Between a 60° dovetail rail of hard-anodised aluminium and its slide there is a gap of 2.75 mm, measured level, on one side only. The part wanted here fills that gap and lets a user take up wear. Slides are 70 or 78 mm long, and the shallowest has a flank 7.5 mm high. Three M3 set screws with flat tips come level through the slide, 29 mm apart about its middle, and must also keep the part from creeping out lengthwise. A side load at the tool puts some 40 N on an end screw. Motion is slow, up to 5 mm/s, and dry. Each machine has three slides; yearly need 6,000.

Brass slides on anodised aluminium without seizing, and it wears before the rail does. The section is the same all along, so the gib is cut from strip of that profile and only its screw seats are machined.

The section is a parallelogram leaning at 60°, so it lies flat on the rail's flank, and the screws hold it parallel to the slide's. It is 2.5 mm thick measured level, which leaves 0.25 mm for the screws to take up, and 7 mm high to stay within the shallowest slide. At 68 mm long it fits all three slides and ends inside them, so one part serves everywhere.

Three flat-bottomed dimples, 3.2 mm across and 29 mm apart, take the screw tips. They are 0.5 mm deep at mid-height. Their floors are square to the screws, so a tip doesn't skid on the sloping face, and their rims hold the gib lengthwise.

CAD program (CadQuery, mm):

```python
"""Long gib. A brass strip that three screws, seated in its dimples, set against the rail"""

from math import radians, tan
import cadquery as cq

DOVE_ANGLE = 60
DOVE_SLOPE = 1 / tan(radians(DOVE_ANGLE))
GIB_T = 2.5
GIB_H = 7
DIMPLE_D = 3.2
DIMPLE_DEPTH = 0.5
GIB_L, GIB_PITCH = 68, 29


def gib_section():
    lean = GIB_H / 2 * DOVE_SLOPE
    return [(-lean, -GIB_H / 2), (GIB_T - lean, -GIB_H / 2), (GIB_T + lean, GIB_H / 2), (lean, GIB_H / 2)]


gib = cq.Workplane("XY").polyline(gib_section()).close().extrude(GIB_L / 2, both=True)

dimples = (
    cq.Workplane("YZ", origin=(2 * GIB_T, 0, 0))
    .pushPoints([(0, k * GIB_PITCH) for k in (-1, 0, 1)])
    .circle(DIMPLE_D / 2)
    .extrude(-(GIB_T + DIMPLE_DEPTH))
)

result = gib.cut(dimples)
```
